- Holds an angle sensor's board over a magnet on the lift axis of a powered arm support, and leads its 1.2 mm cable past a moving belt.
- Datum: the lift axis, and the tops of two 6 mm posts at z = 0. The posts stand at (−20, 26) and (24, −31), threaded M2.5.
- The magnet's top is at z = 7.2. The board's component side must lie 2.1 mm above it.
- The board is 22 × 30 mm, with M2 screws at (0, ±12). They hold in pressed-in inserts, 3 mm across and 3 mm long. Its plug faces +x.
- The belt wheel, 51 mm across, turns up to z = 5.6. The belt fills z = −4.3 to 4.7, and its outside passes (39, −23).
- The cover's side wall is 44 mm out and reaches up to z = 1.7 inside. From there the inside rises inward at 34° to z = 15.8, and falls 8° to the rear from x = 21.
- Only the board's weight loads it. 400 a year.

The part is a bridge, a cable duct and two feet at once, with almost no load. Printed PA12 gives all that in one piece.

The board seats at z = 9.3. A 3 mm plate under it ends at 6.3, which clears the belt wheel by 0.7 mm. A window lets the sensor look down at the magnet.

Each foot slips 2 mm over its post. The rear socket is round, 6.2 mm, and sets the position. The front one is drawn out by 0.4 mm along the line between the posts, so a small error in their spacing can't bend the plate.

The cable lies in a groove 1.8 mm wide and is pressed in between lips 0.9 mm apart, so it can't rise out. The groove leads to a hollow tail at (39, −31), which takes the cable down and stands about 4 mm outside the belt.

The edges are trimmed to stay 0.5 mm inside the sloping cover.

CAD program (FreeCAD, mm):

```python
"""Encoder bridge. Holds the output encoder over its magnet, and takes the lead over the belt wheel and down outside the belt.

The tops of the posts, z = 0 in the brief, lie at z = 35.4 here (LID_TOP).
"""

import math
import FreeCAD as App
import Part
from FreeCAD import Vector

POD_R, POD_STRAIGHT = 46, 95
HOUSING_H = 32
COVER_RIM, COVER_H, COVER_INSET, COVER_WALL = 6, 21, 22, 1.8
COVER_CREASE = 21
COVER_SLOPE = 8
LID_TOP = 35.4
SENSOR_SIZE = (22, 30)
SENSOR_SCREW_Y = 12
OUTPUT_SENSOR_Z = 44.7
BRIDGE_POSTS, BRIDGE_POST_D, BRIDGE_T, BRIDGE_FOOT = [(-20, 26), (24, -31)], 6, 3, (9, 2)  # the output encoder's bridge stands on two posts of the lid; its feet, and their sockets' depth
BRIDGE_SOCKET, BRIDGE_SLOT = BRIDGE_POST_D + 0.2, 0.4  # the front socket is drawn out by this much along the line of the posts
BRIDGE_WINDOW, BRIDGE_TAIL = (-10, 13, 14), (8, 30)  # for the encoder's parts: from x, to x, width; the tail that takes its lead down past the belt: diameter, to z
LEAD_WAY, LEAD_GROOVE, LEAD_LIPS = (15, 5, 55, 35), (1.8, 2.1, 0.9), (9, 23)  # x, radius and angle of its turn, and its run to the tail; width, depth, and the slit between lips; their places
CLEAR = {2: 2.4, 2.5: 2.9, 3: 3.4, 4: 4.5, 5: 5.5}
Z = Vector(0, 0, 1)


def polar(r, angle):
    return Vector(r * math.cos(math.radians(angle)), r * math.sin(math.radians(angle)), 0)


def prism(face, z, height):
    """The face, drawn at z = 0, raised to z and extruded upwards."""
    return face.translated(Z * z).extrude(Z * height)


def band(circles):
    """The face inside a band that lies round circles (x, y, r), listed anticlockwise."""
    touch = []
    for (x0, y0, r0), (x1, y1, r1) in zip(circles, circles[1:] + circles[:1]):
        out = math.degrees(math.atan2(y1 - y0, x1 - x0) - math.acos((r0 - r1) / math.hypot(x1 - x0, y1 - y0)))
        touch.append(out)

    def at(angle, circle):
        return Vector(circle[0], circle[1], 0) + polar(circle[2], angle)

    edges = []
    for k, circle in enumerate(circles):
        turn = (touch[k] - touch[k - 1]) % 360
        start, middle, end = [at(touch[k - 1] + turn * share, circle) for share in (0, 0.5, 1)]
        following = at(touch[k], circles[(k + 1) % len(circles)])
        edges += [Part.Arc(start, middle, end).toShape(), Part.LineSegment(end, following).toShape()]
    return Part.Face(Part.Wire(edges))


SENSOR_SCREWS = [(0, s * SENSOR_SCREW_Y) for s in (-1, 1)]


def cover_body(wall=0.0):
    """The faceted cover, or with wall the room under it, as far as its sides run straight."""
    slant = math.atan2(COVER_H - COVER_RIM, COVER_INSET)
    knee = HOUSING_H + COVER_RIM - wall * math.tan(math.pi / 4 - slant / 2)
    bottom, top = HOUSING_H - wall, HOUSING_H + COVER_H - wall
    r, top_r = POD_R - wall, POD_R - COVER_INSET - wall * math.tan(slant / 2)
    half = [(0, bottom), (r, bottom), (r, knee), (top_r, top), (0, top)]
    full = half[1:4] + [(-top_r, top), (-r, knee), (-r, bottom)]
    half, full = [Part.Face(Part.makePolygon([Vector(0, y, z) for y, z in points + points[:1]])) for points in (half, full)]
    cover = half.revolve(Vector(0, 0, 0), Z, 180).fuse(full.extrude(Vector(POD_STRAIGHT, 0, 0))).removeSplitter()
    above = Part.makeBox(200, 200, 50, Vector(-100, -100, 0))
    above.Placement = App.Placement(Vector(COVER_CREASE, 0, top), App.Rotation(Vector(0, 1, 0), -COVER_SLOPE)) * above.Placement
    return cover.cut(above)


def lead_way(along):
    """On the run of the output encoder's lead, after its turn; x points along it."""
    x, r, angle, _ = LEAD_WAY
    return App.Placement(Vector(x, -r, 0), App.Rotation(Z, -angle)) * App.Placement(Vector(along, r, 0), App.Rotation())


(foot_d, socket), (x0, x1, window), (tail_d, low), (wide, deep, slit) = BRIDGE_FOOT, BRIDGE_WINDOW, BRIDGE_TAIL, LEAD_GROOVE
(turn_x, turn_r, turn, length), top, tail = LEAD_WAY, OUTPUT_SENSOR_Z, lead_way(LEAD_WAY[3])
(rear, front), (x, y) = BRIDGE_POSTS, (size / 2 for size in SENSOR_SIZE)

plate = band([(*rear, foot_d / 2), (-x, -y, 3), (*front, foot_d / 2), (tail.Base.x, tail.Base.y, tail_d / 2), (x, y, 3)])
opening = band([(x0 + 1, 1 - window / 2, 1), (x1 - 1, 1 - window / 2, 1), (x1 - 1, window / 2 - 1, 1), (x0 + 1, window / 2 - 1, 1)])
bridge = prism(plate, top - BRIDGE_T, BRIDGE_T).cut(prism(opening, top - BRIDGE_T - 1, BRIDGE_T + 2))

feet = [Part.makeCylinder(foot_d / 2, top - LID_TOP + socket, Vector(*post, LID_TOP - socket)) for post in BRIDGE_POSTS]
feet.append(Part.makeCylinder(tail_d / 2, top - low, Vector(tail.Base.x, tail.Base.y, low)))
bridge = bridge.multiFuse(feet).removeSplitter()

# the groove for the lead
inner, outer = [[
    Vector(x1 - 1, side, 0),
    Vector(turn_x, side, 0),
    Vector(turn_x, -turn_r, 0) + polar(turn_r + side, 90 - turn / 2),
    lead_way(0).multVec(Vector(0, side, 0)),
    tail.multVec(Vector(0, side, 0)),
] for side in (-wide / 2, wide / 2)]
groove = Part.Face(Part.Wire([
    Part.LineSegment(inner[0], inner[1]).toShape(),
    Part.Arc(inner[1], inner[2], inner[3]).toShape(),
    Part.LineSegment(inner[3], inner[4]).toShape(),
    Part.LineSegment(inner[4], outer[4]).toShape(),
    Part.LineSegment(outer[4], outer[3]).toShape(),
    Part.Arc(outer[3], outer[2], outer[1]).toShape(),
    Part.LineSegment(outer[1], outer[0]).toShape(),
    Part.LineSegment(outer[0], inner[0]).toShape(),
]))
bridge = bridge.cut(prism(groove, top - deep, deep))

lips = []  # the lead is pressed in between these lips
for along in LEAD_LIPS:
    for s in (-1, 1):
        lip = Part.makeBox(4, 3, 1.2, Vector(-2, s * (slit / 2 + 1.5) - 1.5, top))
        lips.append(lip.transformed(lead_way(along).toMatrix()))
bridge = bridge.multiFuse(lips).removeSplitter()

corners = [(-4, top - deep), (0, top - deep - 4), (0, top - deep), (-4, top - deep)]
bend = Part.Face(Part.makePolygon([Vector(along, -wide / 2, z) for along, z in corners])).extrude(Vector(0, wide, 0))  # room for its bend
bridge = bridge.cut(bend.transformed(tail.toMatrix()))
bridge = bridge.cut(Part.makeCylinder(wide / 2, top - low, Vector(tail.Base.x, tail.Base.y, low)))
bridge = bridge.cut(Part.makeBox(tail_d, slit, top - low, Vector(0, -slit / 2, low)).transformed(tail.toMatrix()))

for post in BRIDGE_POSTS:
    head = top - LID_TOP - BRIDGE_T
    bridge = bridge.cut(Part.makeCylinder(5.2 / 2, head, Vector(*post, top - head)))
    bridge = bridge.cut(Part.makeCylinder(CLEAR[2.5] / 2, top - low, Vector(*post, low)))
    foot = Vector(*post, LID_TOP - socket)
    bridge = bridge.cut(Part.makeCylinder(BRIDGE_SOCKET / 2, socket, foot))
    bridge = bridge.cut(Part.makeCone(BRIDGE_SOCKET / 2 + 0.4, BRIDGE_SOCKET / 2, 0.4, foot))

shift = polar(BRIDGE_SLOT / 2, math.degrees(math.atan2(front[1] - rear[1], front[0] - rear[0])))
slot = band([(front[0] + s * shift.x, front[1] + s * shift.y, BRIDGE_SOCKET / 2) for s in (-1, 1)])
bridge = bridge.cut(prism(slot, LID_TOP - socket, socket))

for screw in SENSOR_SCREWS:
    bridge = bridge.cut(Part.makeCylinder(3 / 2, BRIDGE_T, Vector(*screw, top - BRIDGE_T)))

result = bridge.common(cover_body(COVER_WALL + 0.5)).removeSplitter()
Part.show(result)
```
